A film reel turns between two chucks. At each end a caliper brake acts on a disc, by which the operator also turns the reel by hand while threading film.

Lengths are from the chuck's outer flange face, outward along the axis.

- Shaft: plain, 24.98 mm in diameter, ending at 58 mm.
- Caliper: made for a disc 14 mm thick, which must run from 42 to 56 mm. As now mounted, the caliper's body ends at 41 mm. The jaws reach in to a radius of 100 mm; the disc has room up to a radius of 128 mm.
- Brake torque: 25 N m.
- The disc must come off the shaft's end for service of the chuck.
- Paper dust; bare hands on the rim.
- Needed: 40 a year.

Disc and hub are turned in one piece from S355, so the braking faces run true to the bore.

The disc is 240 mm across and 14 mm thick. It has the thickness that the caliper is made for, gives the jaws 20 mm of rim, 19 mm of it flat, and stays 8 mm inside the room allowed. But the caliper as now mounted ends 1 mm short of the disc and cannot brake it. So a spacer under the caliper is asked of the caliper's designer: as thick as 15 mm plus the outer jaw, with screws longer by as much, so that the slot stands at 42 to 56 mm. The disc is drawn for that place; until the spacers are fitted, the reel has no brake. A hub of 45 mm diameter reaches 18 mm inward from it; together they sit on 32 mm of shaft with a bore of 25.05 mm. Both edges of the rim have a 1 mm chamfer for the hand, since either of them, left sharp, can cut a bare hand.

A radial M6 thread in the hub takes a grub screw, which lets the disc slide off outward once the caliper is unscrewed. The thread goes through the hub's wall, 9 mm from the hub's inner end; without it nothing holds the disc. The grub screw is the weak point: 25 N m at the shaft's 12.5 mm radius puts 2 kN on the screw's tip, so its hold must be tested.

The part in FreeCAD (millimetres):

```python
"""Reel disc. Brake disc and hand wheel. z = 0 is the hub's inner end, 24 mm from the chuck's outer flange face; z points outward."""

import FreeCAD as App
import Part
from FreeCAD import Vector

UCFL_BORE = 25
REEL_DISC_D = 240

bore = (UCFL_BORE + 0.05) / 2
hub = 45 / 2
rim = REEL_DISC_D / 2
lead = 1

# Half the section along z
points = [
    (bore, 0),
    (hub - lead, 0),
    (hub, lead),
    (hub, 18),
    # The rim's edge toward the chuck gets the same chamfer of 1
    (rim - lead, 18),
    (rim, 18 + lead),
    (rim, 32 - lead),
    (rim - lead, 32),
    (bore, 32),
]
section = Part.Face(Part.makePolygon([Vector(x, 0, z) for x, z in points + points[:1]]))
disc = section.revolve(Vector(0, 0, 0), Vector(0, 0, 1), 360)

# the grub screw's M6 thread, through to the bore; drawn at its outer diameter
thread = Part.makeCylinder(6 / 2, 12, Vector(0, 22.5, 9), Vector(0, -1, 0))

result = disc.cut(thread)
Part.show(result)
```
